Job: join two slotted rails at right angles on top of an upright, in the frame of a 3D printer. One plate sits level with the rails' top faces and a second, turned over, with their undersides. At the two front corners, the space between them houses a belt idler.

Datum: the upright's axis, with x and y along the two rails.

- Rails and upright are 20 mm square. Each rail's end face is 10 mm from the datum.
- Rail slots: mouth 6.2 mm, lips 1.8 mm thick, 11 mm wide behind the lips down to a depth of 3.4 mm, then narrowing evenly to 5.6 mm at the floor, 6.1 mm deep.
- An M5 screw on the datum runs through both plates into the upright.
- The idler stack needs 12 mm clear between the plates.
- The belt pulls the screw along one rail with up to 250 N, shared by the two plates.
- The joint must come apart again with a hexagon key.
- 24 a year.

Two plates in a 20 mm corner with 12 mm between them leave 4 mm each. I cut the outline from 4 mm 6061-T6 by laser: a 20 mm square with a 5.5 mm hole and two tongues, 16 mm long and 9 mm wide.

A 9 mm tongue cannot pass a 6.2 mm mouth from above, so it slides in from the rail's end. Milling 1.8 mm off both shoulders leaves a rib 5.9 mm wide between the lips and a flange 2.2 mm thick beneath them. The cutter runs out into the square, so no uncut corner holds the tongue off the rail.

In each tongue an M3 screw, 18.5 mm from the datum, threads through the full 4 mm and bears on the slot's floor. It wedges the flange up under the lips. The square's edge meets the rail's end, so the belt's pull presses the joint together. Chamfered noses ease the flanges in. The ribs, with only 0.15 mm of play a side in the mouth, keep square corners at the nose; break these with a file before fitting.

The model, in CadQuery:

```python
"""Corner plate. Its two T-shaped tongues slide into the rails' slots; set screws wedge them under the lips."""

import cadquery as cq

PROFILE = 20
PROFILE_R = 1.5
LIP = 1.8
HALF = PROFILE / 2
M5_CLEAR = 5.5
CORNER_T, TONGUE, TONGUE_W, TONGUE_NOSE, RIB_W, SHOULDER_CUTTER = 4, 16, 9, 1, 5.9, 3
TONGUE_SCREW = 18.5

plate = cq.Workplane("XY").rect(PROFILE, PROFILE).extrude(-CORNER_T).edges("|Z").edges("<X and <Y").fillet(PROFILE_R)

tongue = (
    cq.Workplane("XY")
    .center(HALF + TONGUE / 2, 0)
    .rect(TONGUE, TONGUE_W)
    .extrude(-CORNER_T)
    .edges("|Z and >X")
    .chamfer(TONGUE_NOSE)
)
shoulders = (
    cq.Workplane("XY")
    .center(HALF + TONGUE / 2, 0)
    .rarray(1, RIB_W + SHOULDER_CUTTER, 1, 2)
    .slot2D(TONGUE + SHOULDER_CUTTER, SHOULDER_CUTTER)  # the cutter runs out in the square
    .extrude(-LIP)
)

for angle in (0, 90):
    plate = plate.union(tongue.rotate((0, 0, 0), (0, 0, 1), angle))
    plate = plate.cut(shoulders.rotate((0, 0, 0), (0, 0, 1), angle))

result = (
    plate.faces(">Z")
    .workplane(origin=(0, 0, 0))
    .hole(M5_CLEAR)
    .faces(">Z")
    .workplane(origin=(0, 0, 0))
    .pushPoints([(TONGUE_SCREW, 0), (0, TONGUE_SCREW)])
    .hole(3)
)
```
